- One hand pumps, carries and unscrews a 5 L sprayer's pump with this part. Datum z = 0: top of the pump's cap, handle pushed home.
- Cap: 28.6 mm guide bore, from z = 0 to −47. Two opposite hooks hold from 18 to 26 mm off the axis, with their roofs at z = 11.5. Posts rise to z = 15.
- Stroke: 190 mm.
- Piston: 24 mm socket, its floor at z = −246.3. Two opposite arms have windows 6.6 wide, from z = −228.7 to −224.9.
- Parks a 9 mm wand on either side, 84.5 mm off the axis at z = 59.8, leaning 12° inward at the top.
- Loads: 325 N push, 367 N upward against the hooks, 8 N m twist.
- Gloved hand: at least 100 × 35 mm.
- Outdoors, with frost and knocks.
- 100,000 per year.

Loop, rod, latch lugs and wand clips are one PP moulding, so no joint between hand and piston carries the pumping force. The mould parts through the loop's middle plane, and pockets from both sides leave a 3.2 mm web with 2.5 mm rims. The hand opening is 110 × 36 mm.

A solid 28 mm rod would sink and cool slowly. This one is a cross of ribs about 3.2 mm thick, tied by discs. With PP at 1,200 MPa it buckles at π² × 1,200 × 5,850 / 246² = 1.1 kN, over three times the push.

The lugs are 5.5 mm wide and 10 mm high. Each takes 184 N about 7 mm out from the cheeks beside the rod, which gives 14 MPa. The cheeks also carry the twist down from the loop.

Barbs at the rod's lower end snap into the piston's windows, while its tip bears on the socket's floor. The clips are 8.7 mm jaws that spring open round the wand, with small barbs to keep it in.

The model, in CadQuery:

```python
"""Handle. Loop, wand clips, latch lugs and rod in one; z = 0 under the loop."""

from math import radians, sqrt, tan
import cadquery as cq

DRAFT = 0.6
NECK_THREAD = (57, 61, 6, 2, 15, 2)
NECK_RING = (60, 5)
NECK_GLAND = 0.85
TANK_WALL = 4.5
NECK_R = 33
FUNNEL_Z = 341.5
SEAT_SKIM = 0.3
SEAT_APEX = FUNNEL_Z + (TANK_WALL - SEAT_SKIM) * sqrt(2) - NECK_R  # tip of the 45 degree cone in the tank's neck that seats the pump's O-ring
SEAT_Z = SEAT_APEX + NECK_THREAD[1] / 2
STROKE, ROD_D, ROD_WEB = 190, 28, 3.2
FLANGE_Z = SEAT_Z + NECK_GLAND * NECK_RING[1] / (2 - sqrt(2))
COLLAR_H = 15
CAP_T = 3
GUIDE_L = 47
CAP_Z = FLANGE_Z + COLLAR_H + CAP_T
LUG_R = 26
LUG_W = 5.5
LUG_H = 10
CHEEK_X = 13.5
PISTON_H = 13
PISTON_SOCKET = 24
CROWN_T = 3.7
ARM_TOP = 29
ARM_CATCH_Z = 25
ROD_BARB_W = 6
PISTON_Z = CAP_Z - GUIDE_L - STROKE - PISTON_H
HANDLE_Z, HANDLE_H, HANDLE_W, FLANGE_T = 389, 64.5, 26, 2.5
HAND_W, HAND_Z, HAND_H = 110, 12, 36
CLIP_X, CLIP_Z, WAND_LEAN = 84.5, 41, 12
CATCHES, CATCH = ((85.5, 46, 10), (88.5, 36, -4)), 0.4  # the clips' upper and lower barbs (x, z, length)
JAW_RELIEF = (CLIP_X + (CLIP_Z - CATCHES[1][1]) * tan(radians(WAND_LEAN)), CATCHES[1][1])  # the seat runs straight down behind the lower barbs
JAW_T, JAW_RIB, JAW_GRIP = 1.5, 7.6, 0.15  # the jaws are drawn as moulded: the wand springs them open
SLOTS, SLOT_PITCH, ROD_DISCS = 4, 6.4, 5
WAND_D = 9


def outline(*points):
    """A closed wire through (x, y) points."""
    return cq.Wire.makePolygon([cq.Vector(x, y, 0) for x, y in points], close=True)


def turned(*points):
    """Revolves a half section of (radius, height) points."""
    return cq.Workplane("XZ").polyline(points).close().revolve(360, (0, 0), (0, 1))


def drafted(sketch, start, end, taper=DRAFT):
    """Extrudes a sketch of (x, z) from y = -start to y = -end, its sides leaning in."""
    lean = abs(end - start) * tan(radians(taper))
    solids = []
    for face in sketch:
        wire = face.outerWire()
        narrow = wire.offset2D(-lean, "intersection")[0]
        solids.append(cq.Solid.makeLoft([
            wire.moved(cq.Location((0, 0, start))),
            narrow.moved(cq.Location((0, 0, end))),
        ]))
    place = cq.Location(cq.Plane.named("XZ"))
    return cq.Workplane(obj=cq.Compound.makeCompound(solids).moved(place))


half, tip, lug = HANDLE_W / 2, PISTON_Z + CROWN_T - HANDLE_Z, CAP_Z - HANDLE_Z
rod, plug, waist = ROD_D / 2, PISTON_SOCKET / 2 - 0.15, PISTON_Z + ARM_TOP + 4.5 - HANDLE_Z
mouth = WAND_D / 2 - JAW_GRIP

loop = (
    cq.Sketch()
    .face(
        cq.Workplane("XY")
        .moveTo(67, 10)
        .radiusArc((79, 29.5), 26)
        .lineTo(75.5, 54.3)
        .threePointArc((0, HANDLE_H), (-75.5, 54.3))
        .lineTo(-79, 29.5)
        .radiusArc((-67, 10), 26)
        .lineTo(-66, 0)
        .lineTo(66, 0)
        .close()
        .val()
    )
    .vertices("<Y")
    .fillet(5)
    .reset()
)
hand = (
    cq.Sketch()
    .push([(0, HAND_Z + HAND_H / 2)])
    .rect(HAND_W, HAND_H)
    .reset()
    .vertices(">Y")
    .fillet(9)
    .reset()
    .vertices("<Y")
    .fillet(12)
    .reset()
)
[loop_face], [hand_face] = loop, hand
bar_x = (HAND_W + FLANGE_T) / 2
pockets = (
    cq.Sketch()
    .face(loop_face.outerWire().offset2D(-FLANGE_T)[0])
    .face(hand_face.outerWire().offset2D(FLANGE_T)[0], mode="s")
    .push([(-bar_x, 0), (bar_x, 0)])
    .rect(FLANGE_T, 2 * HAND_H, mode="s")
    .reset()
    .rect((SLOTS + 1) * SLOT_PITCH, 2 * HAND_Z, mode="s")
    .clean()
)
slots = (
    cq.Sketch()
    .push([((i - (SLOTS - 1) / 2) * SLOT_PITCH, HAND_Z / 2) for i in range(SLOTS)])
    .rect(3.4, HAND_Z - 4)
    .reset()
    .vertices()
    .fillet(0.8)
    .reset()
)
handle = (
    drafted(loop, 0, half, taper=1)
    .cut(drafted(hand, half, 0, taper=1))
    .faces("<Y")
    .edges()
    .fillet(1.4)
    .cut(drafted(pockets, half, ROD_WEB / 2))
    .cut(drafted(slots, half, ROD_WEB / 2))
    .mirror("XZ", union=True)
)

# Wand clips: two jaws with flared lips and three ribs
clip = cq.Workplane(cq.Plane(cq.Location((-CLIP_X, 0, CLIP_Z), (0, WAND_LEAN, 0)))).workplane(offset=-20)
jaws = drafted(
    cq.Sketch().face(outline((-74, 54.3), (-90, 49.8), (-94.5, 32), (-77.5, 30))), 0, JAW_RIB, taper=1.5
).mirror("XZ", union=True)

windows = (
    cq.Sketch()
    .face(outline((-75.5, 51.7), (-98, 45.3), (-98, 43), (-76.8, 43)))
    .face(outline((-77, 41), (-98, 41), (-98, 34.6), (-78.2, 32.3)))
)
wall = (
    cq.Sketch()
    .circle(mouth + JAW_T)
    .face(outline((0, mouth + JAW_T), (-14, 6.4), (-14, -6.4), (0, -mouth - JAW_T)))
    .clean()
)
jaws = jaws.cut(
    drafted(windows, half, 1, taper=1).mirror("XZ", union=True).cut(clip.placeSketch(wall).extrude(40))
)

seat = (
    cq.Sketch()
    .circle(mouth)
    .face(outline((0, mouth), (-4, mouth + 0.05), (-12, mouth + 1), (-12, -mouth - 1), (-4, -mouth - 0.05), (0, -mouth)))
    .clean()
)
x, z = JAW_RELIEF
wand = clip.placeSketch(seat).extrude(40).union(
    turned((0, z), (mouth + 0.05, z), (mouth + 0.15, z - 8), (0, z - 8)).translate((-x, 0, 0))
)
for x, z, length in CATCHES:
    for y in (1, -1):
        barb = turned((0, 0), (2, 0), (1.9, length), (0, length))
        wand = wand.cut(barb.translate((-x, y * (WAND_D / 2 - CATCH + 2), z)))
jaws = jaws.cut(wand)
handle = handle.union(jaws).union(jaws.rotate((0, 0, 0), (0, 0, 1), 180))

# Rod: a cross with stiffening discs, latch lugs and a plug for the piston
shaft = (
    cq.Workplane("XY", origin=(0, 0, tip))
    .rect(ROD_D, ROD_WEB)
    .extrude(1 - tip)
    .polyline([(-1.75, 0), (-1.55, -rod), (1.55, -rod), (1.75, 0), (1.55, rod), (-1.55, rod)])
    .close()
    .extrude(1 - tip)
    .intersect(turned((0, tip + 1), (plug - 0.8, tip + 1), (plug - 0.8, waist - 2), (rod, waist), (rod, -2), (half - 1, 1), (0, 1)))
    .union(turned((0, tip), (plug - 0.8, tip + 0.6), (plug, tip + 1.6), (plug, tip + 3.4), (0, tip + 4)))
)
barbs = (
    cq.Workplane("YZ", origin=(0, 0, PISTON_Z + ARM_CATCH_Z - HANDLE_Z))
    .polyline([(0, 0.15), (plug + 1.2, 0), (plug + 1.2, -0.4), (plug - 0.3, -2.3), (0, -2.45)])
    .close()
    .extrude(ROD_BARB_W / 2, both=True)
    .mirror("XZ", union=True)
)
shaft = shaft.union(barbs)
for z, r in [(PISTON_Z + PISTON_H - 1.5 - HANDLE_Z, plug)] + [(waist + 2 + k * (lug - waist - 4) / ROD_DISCS, rod) for k in range(ROD_DISCS + 1)]:
    shaft = shaft.union(turned((0, z - 1.3), (r, z - 0.7), (r, z + 0.7), (0, z + 1.3)))
handle = handle.union(shaft)

lugs = cq.Sketch().face(
    outline((-LUG_R, lug), (LUG_R, lug), (LUG_R, lug + LUG_H), (rod + 2, lug + LUG_H), (rod - 1, lug + LUG_H + 6), (1 - rod, lug + LUG_H + 6),
            (-rod - 2, lug + LUG_H), (-LUG_R, lug + LUG_H))
)
handle = handle.union(drafted(lugs, 0, LUG_W / 2).mirror("XZ", union=True))

# cheeks that carry the handle's torque down to the lugs
cheeks = cq.Sketch().push([(-CHEEK_X, (lug + 1) / 2), (CHEEK_X, (lug + 1) / 2)]).rect(3, 1 - lug).reset()
handle = handle.union(drafted(cheeks, 0, 8.5).mirror("XZ", union=True))

result = handle
```
